Everything that grips and guides the wire in a welding feeder is mounted on one plate. It is at welding voltage, while the motor behind it is not.

Datum: wire line along x, its middle at x = 0, y = 0. The front face lies 20 mm behind the wire; the back stands on an insulating sheet.
- Roll axles, M6: (±26, −18). Arm pivots, M6: (±11, 33).
- Motor shaft, 10 mm: (0, −37.5), geared to both rolls and so live with them; it is insulated inside the motor.
- Motor screws, M5, in insulating bushes with 11.6 mm flange and 7.8 mm shank: (±26, −51.5) and (0, −11.5).
- Swing bolt pivots, M4: (±82, 0). Guard screws, M5: (±47, −53).
- Guide posts, 8 mm spigots: x = −64, 0, 64 on the wire line.
- Each roll is pressed with 284 N at wire height; each swing bolt pulls 60 N.
- 150 a year.

What matters here is where the holes lie. Gears mesh at 32.5 mm centres and three guides share one wire line, so all holes belong in one milled plate. I choose 6061-T6, 12 mm thick. That gives the M6 threads nearly two diameters, and they need it: each axle carries 284 N × 20 mm = 5.7 N m at its root.

The outline is 120 × 112 mm with a nose on each side, about 182 mm over both. The noses carry the swing bolts; a full rectangle would only add weight and live surface.

The motor's screws must not touch the block. Their bushes sit in counterbores 12 mm wide and 7 deep, which leaves 5 mm of metal to clamp. The shaft passes a 16 mm hole, so 3 mm of air surrounds it. The guides' holes are reamed to 8 mm right through. Paint covers the rest.

The model, in CadQuery:

```python
"""Drive block. It is live with the wire, and stands on an insulator. z = 0 is the insulator's back; the wire runs at z = 35."""

import math
import cadquery as cq

BLOCK, BLOCK_Y, BLOCK_NOSE, INSULATOR = (120, 112, 15), -10, 93, 3  # the block's height takes in its insulator; its noses carry the swing bolts
BUSH, BUSH_SEAT = (12, 8, 2), 7  # round the motor's screws: flange, shank, flange's height; their counterbores
GEAR_MODULE = 1.25
GEAR_TEETH = 32
PINION_TEETH = 20
ROLL_X = 26
ROLL_D = 36
AXLE_THREAD = 6
PINION_Y = -ROLL_D / 2 - math.sqrt((GEAR_MODULE * (GEAR_TEETH + PINION_TEETH) / 2) ** 2 - ROLL_X ** 2)
ARM_PIVOT = (11, 33)
GUIDE_X = 64
SWING_X = 82
SWING_PIVOT = (5, 4, 9, 4, 2.5)
GUIDE_SPIGOT = (8, 10)
FENCE_X = 54
FENCE_Y = (-60, -6)
SHAFT_WAY = 16

motor_screws = [(x, PINION_Y + y) for x, y in ((-26, -14), (26, -14), (0, 26))]
swing_pivots = [(s * SWING_X, 0) for s in (-1, 1)]

x, y = BLOCK[0] / 2, BLOCK[1] / 2
half = [(x, BLOCK_Y - y), (BLOCK_NOSE, 0), (x, BLOCK_Y + y)]
block_outline = half + [(-u, v) for u, v in half[::-1]]

roll_axles = [(s * ROLL_X, -ROLL_D / 2) for s in (-1, 1)]
arm_pivots = [(s * ARM_PIVOT[0], ARM_PIVOT[1]) for s in (-1, 1)]
guide_posts = [(x, 0) for x in (-GUIDE_X, 0, GUIDE_X)]
fence_screws = [(s * (FENCE_X - 7), FENCE_Y[0] + 7) for s in (-1, 1)]

top, thick = BLOCK[2], BLOCK[2] - INSULATOR
block = (
    cq.Workplane("XY", origin=(0, 0, INSULATOR))
    .polyline(block_outline).close()
    .extrude(thick)
    .edges("|Z").fillet(12)
)
block = (
    block.faces(">Z").workplane(origin=(0, 0, top))
    .pushPoints([(0, PINION_Y)]).hole(SHAFT_WAY)
    .pushPoints(motor_screws).cboreHole(BUSH[1], BUSH[0], BUSH_SEAT)
    .pushPoints(roll_axles + arm_pivots).hole(AXLE_THREAD)
    .pushPoints(fence_screws).hole(5)
    .pushPoints(swing_pivots).hole(SWING_PIVOT[1])
    .pushPoints(guide_posts).hole(GUIDE_SPIGOT[0])
)

result = block
```
